- Middle section of a servo motor's frame: holds the stator, joins two end brackets, sheds 140 W to still air. 6,000 a year.
- Datum: front joint face, z = 0; rear joint face at z = 195; y up.
- Stator: steel, 118.09 diameter, z = 29 to 149, put in from the rear. Winding heads reach 20 further each way, 113.3 across. It must not turn under 15.2 N m with the frame at 100 °C.
- Bracket spigots: 118.94 diameter, 7 long, each with an O-ring.
- Four M6 tie bolts run full length on a 133 circle, at 30° from horizontal and every 90°.
- Four M8 mounting screws, 13 mm heads, pass along the corners on a 145 circle at 45°.
- On top: connector box, M3 on a 27 square at z = 171, earthed through four 5 mm feet; lead bush for a 12 hole in a 3 mm wall at z = 174; M4 earth terminal at z = 159.5; label 71 × 52.
- Section within 130 square. Coolant splash.

The section is constant over 195 mm, so I extrude it in 6063-T6 and saw it off. The bolt holes and cooling grooves come with the profile. It is a cross with webs 63.5 mm from the axis, which leaves a 13 mm screw head on the 145 circle 2.5 mm clear. The side grooves vary from 1.5 to 4.5 deep: shallow where the round bore comes nearest, and again beside the bolt holes.

The housing alone misses the 140 W. At 100 °C in 40 °C air its 0.1 m² sheds about 80 W, at 13 W/m²K; the grooves are too narrow to add much. The other 60 W leaves through the front bracket and the machine's metal face. There I ask the machine's designer for a steel plate of at least 400 × 400 × 20, with both sides open to the air. About 20 °C is lost on the way through housing, joints and flange, and 5 °C more as the heat spreads in the plate, so the plate averages some 35 °C above the air. Even unpainted, at 6 W/m²K, its 0.3 m² then sheds 0.3 × 6 × 35 = 63 W; what the brackets shed themselves is in hand. The housing's front joint face is masked from paint, so that the heat crosses bare metal.

The bore is extruded at 116, which clears the winding heads, and turned to 119 for the spigots and 118 for the stator. The step at z = 29 stops the stack. The 0.09 shrink fit lets go at about 87 °C, because aluminium outgrows steel. So only two 25 mm lands grip, and the bore between them is relieved to 118.2 for epoxy. This must cure in the housing at 120 °C: at any lower heat the aluminium then keeps the joint in compression, and it holds the stator at 100 °C. An M5 hole at mid-stack takes a locking screw, hidden by the label.

The top land stays flat over 57 mm for the label. The pads for earth terminal and box are milled 0.3 deep and masked when the housing is painted, so they make contact.

The model, in CadQuery:

```python
"""Housing, with z = 0 at its front joint face.

Values named _FROM, _TO, _MIDDLE or _AT are measured from the motor's mounting face, 15 in front of that.
"""

import math
import cadquery as cq

SIZE = 130
ARM_WIDTH = 80
WEB_RADIUS = 63.5
TIE_CIRCLE = 133
TIE_ANGLE = 30
TIE_HOLE = 6.6
HOUSING_FROM, HOUSING_TO = 15, 210
HOUSING_LENGTH = HOUSING_TO - HOUSING_FROM
EXTRUDED_BORE, SPIGOT_BORE, FRONT_BORE_DEPTH = 116, 119, 8
GROOVE_WIDTH, GROOVE_PITCH = 3.5, 7
SIDE_GROOVE_DEPTHS = (1.5, 2, 3.5, 4.5, 3, 2)  # from the middle outward; the underside is like the sides
TOP_GROOVES, TOP_GROOVE_DEPTH = (31, 36), 2
SERRATION_PITCH, SERRATION_WIDTH, SERRATION_DEPTH = 1.5, 1.1, 0.35
O_LEAD, O_LEAD_LENGTH = 0.8, 1.5  # the mouth of each bore is wider than the O-ring
STACK_FROM, LAMINATIONS, LAMINATION = 44, 240, 0.5
STACK = LAMINATIONS * LAMINATION
STACK_MIDDLE, STACK_TO = STACK_FROM + STACK / 2, STACK_FROM + STACK
STATOR_SEAT = 118
# The epoxy between the two lands cures in the housing at 120 C, so that the joint stays in compression at any lower heat
SHRINK_LAND, BOND_BORE = 25, 118.2
LOCK_SCREW = 5
POWER_SHELL = (35, 27, 28.6, 24.6, 25)  # MS3102A18-10P, 1-1/8-18 UNEF
POWER_AT = 186
LAND_SPOT = 6
SPOT_DEPTH = 0.3
BUSH_AT = 189
BUSH_HOLE = 12
BUSH_SEAT = 18
BUSH_SEAT_DEPTH = 2.8
EARTH_AT, EARTH_ANGLE, EARTH_PAD = 174.5, 45, 10  # a milled pad, left unpainted
TAG_REACH = 12


def polar(radius, angle):
    return radius * math.cos(math.radians(angle)), radius * math.sin(math.radians(angle))


def turned(point, angle):
    """A corner (x, y, ...) turned about the origin."""
    c, s = polar(1, angle)
    return (point[0] * c - point[1] * s, point[0] * s + point[1] * c, *point[2:])


def circle_of(diameter, count, first=0):
    return [polar(diameter / 2, first + k * 360 / count) for k in range(count)]


def square_of(spacing):
    return [(x * spacing / 2, y * spacing / 2) for x, y in ((1, 1), (-1, 1), (-1, -1), (1, -1))]


def outline(corners):
    """A sketch through corners (x, y); a third number rounds that corner."""
    wire = cq.Wire.makePolygon([cq.Vector(c[0], c[1], 0) for c in corners], close=True)
    for radius in sorted({c[2] for c in corners if len(c) > 2}):
        rounded = [c[:2] for c in corners if c[2:] == (radius,)]
        wire = wire.fillet2D(radius, [v for v in wire.Vertices() if any(math.dist(v.toTuple()[:2], c) < 1e-4 for c in rounded)])
    return cq.Workplane("XY").add(wire).toPending()


def section(*corners):
    """Half the section of a round piece, through corners (radius, z)."""
    return cq.Workplane("XZ").polyline(corners).close()


def housing_corners():
    """The extruded outline: grooved faces, and serrated recesses between them."""
    half, arm = SIZE / 2, ARM_WIDTH / 2
    web = WEB_RADIUS * math.sqrt(2) - arm
    side = [(k * GROOVE_PITCH, SIDE_GROOVE_DEPTHS[abs(k)]) for k in range(1 - len(SIDE_GROOVE_DEPTHS), len(SIDE_GROOVE_DEPTHS))]
    top = sorted((way * at, TOP_GROOVE_DEPTH) for at in TOP_GROOVES for way in (-1, 1))
    recess = []
    for a, b in (((half, arm), (web, arm)), ((web, arm), (arm, web)), ((arm, web), (arm, half))):
        length = math.dist(a, b)
        along = ((b[0] - a[0]) / length, (b[1] - a[1]) / length)
        count = int(length / SERRATION_PITCH) - 1
        for k in range(count):
            middle = length / 2 + (k - (count - 1) / 2) * SERRATION_PITCH
            for s, deep in ((middle - SERRATION_WIDTH / 2, 0), (middle, SERRATION_DEPTH), (middle + SERRATION_WIDTH / 2, 0)):
                recess.append((a[0] + s * along[0] - deep * along[1], a[1] + s * along[1] + deep * along[0]))
        recess.append(b)
    corners = []
    for angle, grooves in ((0, side), (90, top), (180, side), (270, side)):
        face = [(half, -arm, 0.8)]
        for at, deep in grooves:
            face += [(half, at - GROOVE_WIDTH / 2, 0.5), (half - deep, at - GROOVE_WIDTH / 2, 0.8), (half - deep, at + GROOVE_WIDTH / 2, 0.8), (half, at + GROOVE_WIDTH / 2, 0.5)]
        corners += [turned(c, angle) for c in [*face, (half, arm, 0.8), *recess[:-1]]]
    return corners


def stator_seat_contour():
    """From the shoulder to the rear face, as (radius, z): land, relief for the epoxy, land, and the wider bore that leads the stator in."""
    bore, seat, relief = SPIGOT_BORE / 2, STATOR_SEAT / 2, BOND_BORE / 2
    front, rear = STACK_FROM - HOUSING_FROM, STACK_TO - HOUSING_FROM
    return [(seat, front), (seat, front + SHRINK_LAND), (relief, front + SHRINK_LAND + 1), (relief, rear - SHRINK_LAND - 1), (seat, rear - SHRINK_LAND), (seat, rear + 1),
            (bore, rear + 3), (bore, HOUSING_LENGTH - O_LEAD_LENGTH), (bore + O_LEAD, HOUSING_LENGTH)]


def earth_pad_ends():
    """Under the earth screw and under the barrel of its tag, as (x, z) of the housing."""
    along, across = polar(TAG_REACH, EARTH_ANGLE)
    return [(0, EARTH_AT - HOUSING_FROM), (across, EARTH_AT - HOUSING_FROM + along)]


bore, (screw, barrel) = SPIGOT_BORE / 2, earth_pad_ends()
housing = outline(housing_corners()).extrude(HOUSING_LENGTH)
housing = housing.cut(cq.Workplane("XY").circle(EXTRUDED_BORE / 2).extrude(HOUSING_LENGTH))
housing = housing.cut(cq.Workplane("XY").pushPoints(circle_of(TIE_CIRCLE, 4, TIE_ANGLE)).circle(TIE_HOLE / 2).extrude(HOUSING_LENGTH))
# front spigot bore and stator seat
housing = housing.cut(section((0, 0), (bore + O_LEAD, 0), (bore, O_LEAD_LENGTH), (bore, FRONT_BORE_DEPTH), (0, FRONT_BORE_DEPTH)).revolve(360, (0, 0, 0), (0, 1, 0)))
housing = housing.cut(section((0, STACK_FROM - HOUSING_FROM), *stator_seat_contour(), (0, HOUSING_LENGTH)).revolve(360, (0, 0, 0), (0, 1, 0)))
# in the top land: lead hole, stator screw M5, earth screw M4, box screws M3
top_land = cq.Workplane("XZ", origin=(0, SIZE / 2, 0))
box_screws = [(x, POWER_AT - HOUSING_FROM + z) for x, z in square_of(POWER_SHELL[1])]
housing = housing.cut(
    top_land.pushPoints([(0, BUSH_AT - HOUSING_FROM)]).circle(BUSH_HOLE / 2)
    .pushPoints([(0, STACK_MIDDLE - HOUSING_FROM)]).circle(LOCK_SCREW / 2)
    .pushPoints([(0, EARTH_AT - HOUSING_FROM)]).circle(4 / 2)
    .pushPoints(box_screws).circle(3 / 2)
    .extrude(SIZE / 4)
)
top_land = cq.Workplane("XZ", origin=(0, SIZE / 2, 0))
housing = housing.cut(top_land.pushPoints([(0, BUSH_AT - HOUSING_FROM)]).circle(BUSH_SEAT / 2).extrude(BUSH_SEAT_DEPTH))
# bare metal for the earth tag and for the lands of the box
top_land = cq.Workplane("XZ", origin=(0, SIZE / 2, 0))
housing = housing.cut(
    top_land.pushPoints([((screw[0] + barrel[0]) / 2, (screw[1] + barrel[1]) / 2)])
    .slot2D(TAG_REACH + EARTH_PAD, EARTH_PAD, 90 - EARTH_ANGLE)
    .pushPoints(box_screws).circle(LAND_SPOT / 2)
    .extrude(SPOT_DEPTH)
)

result = housing
```
